In the lower motor of each drone arm, a fixed tube passes through the hollow turning shaft and carries a sprayer or an aerial. This part holds the tube's inner end to the motor base. Heights z run along the motor's axis, toward the rotor.
- Motor base: flat face at z = 34, three M3 threads at 25 mm radius, and an open bearing bore of 36.98 mm.
- Tube: 20 mm outside, ground to 19.96 mm, 17 mm inside, beginning at z = 26. A bearing steadies it near z = 100.
- The shaft's end turns at z = 38, 25 mm outside and 21 mm inside.
- A 10 mm hose and a cable bend sharply into the tube from below and must not chafe on its sawn edge.
- Load: 30 N sideways and 10 N of pull.
- Warm motor, some damp. 120,000 a year.

The tube has to stand true to the shaft around it, and the base already has a true surface: the bearing bore. A thin ring on this flange, 36.8 mm across at its foot, drops into that bore and centres the part. The three screws then only hold it down.

The loads are small, so moulded PA6-GF30 is enough, and moulding gives ring, socket and mouth in one shot. The tube is glued into a socket 11 mm deep, about 690 mm² of bond for 10 N of pull. The socket's collar ends at z = 37, which leaves 1 mm to the turning shaft.

Below the tube the bore continues as a rounded funnel, from 20.4 mm down to a 16.4 mm throat. It forms the shoulder that sets the tube's depth, and covers the sawn edge so that hose and cable bend over smooth plastic. A plain cone down to the tube's own 17 mm would fail in this: it runs out to a sharp 51° lip flush with the tube's bore, and the tube has 0.07 mm of play to each side in its socket, so the sawn edge could stand proud by that much, and by more with the tube's own tolerance. The funnel is therefore a 2 mm radius that ends in the throat, 0.5 mm high under the tube. This covers the edge by 0.3 mm all round, and still by 0.23 mm where the tube lies against one side of its socket. Beside the 10 mm hose the throat leaves 6.4 mm for the cable. The disc round it is 60 mm across and 2.5 mm thick.

The part in build123d (millimetres):

```python
"""Post flange."""

from math import cos, radians, tan
from build123d import *

X, Y, Z = Vector(1, 0, 0), Vector(0, 1, 0), Vector(0, 0, 1)
DRUM_H = 34
POST_D = 20
POST_BORE = 17
POST_Z = (26, 157)
POST_SCREW_R = 25


def frame_at(origin, z, x=None):
    return Location(Plane(Vector(origin), x_dir=x, z_dir=z))


UPRIGHT = frame_at((0, 0, 0), -Y, X)  # sketches in (x, z)


def outline(points, r=0, inset=0):
    """A sketch through corners (x, y) or (x, y, radius); its inset() gives it again, smaller all round."""
    if sum(a[0] * b[1] - b[0] * a[1] for a, b in zip(points, [*points[1:], points[0]])) < 0:
        points = points[::-1]
    corners, marks, edges = [Vector(c[0], c[1]) for c in points], [], []
    for k, c in enumerate(corners):
        a, b = (c - corners[k - 1]).normalized(), (corners[(k + 1) % len(corners)] - c).normalized()
        c, left = c + Z.cross(a + b) * (inset / (1 + a.dot(b))), 1 if a.cross(b).Z > 0 else -1
        if radius := points[k][2] if len(points[k]) > 2 else r:
            radius, half = max(radius - left * inset, 0.2), radians(a.get_angle(b)) / 2
            marks.append([c - a * radius * tan(half), c + (b - a).normalized() * radius * (1 / cos(half) - 1), c + b * radius * tan(half)])
        else:
            marks.append([c])
    for k, (mark, following) in enumerate(zip(marks, [*marks[1:], marks[0]])):
        assert (following[0] - mark[-1]).dot(corners[(k + 1) % len(corners)] - corners[k]) > 0, f"no room for the radius at {points[k]}"
        edges += [Edge.make_three_point_arc(*mark)] if len(mark) > 1 else []
        edges.append(Edge.make_line(mark[-1], following[0]))
    sketch = Face(Wire(edges))
    sketch.inset = lambda more: outline(points, r, inset + more)
    return sketch


def profile(points):
    """A sketch (r, z) to revolve about z."""
    return UPRIGHT * outline(points)


seat, top = POST_D / 2 + 0.05, POST_Z[0]
throat = POST_BORE / 2 - 0.3  # covers the tube's sawn edge
with BuildPart() as p:
    revolve(profile([(throat, top), (seat, top), (seat + 0.1, DRUM_H + 3), (12.5, DRUM_H + 3), (12.6, DRUM_H), (16.8, DRUM_H), (16.9, DRUM_H + 2), (18.3, DRUM_H + 2), (18.4, DRUM_H), (30, DRUM_H),
                     (29.9, DRUM_H - 2.5), (13, DRUM_H - 2.5, 1), (12.6, top - 2.5), (throat, top - 2.5, 2)]))
    with PolarLocations(POST_SCREW_R, 3):
        Hole(1.7)

result = p.part
```
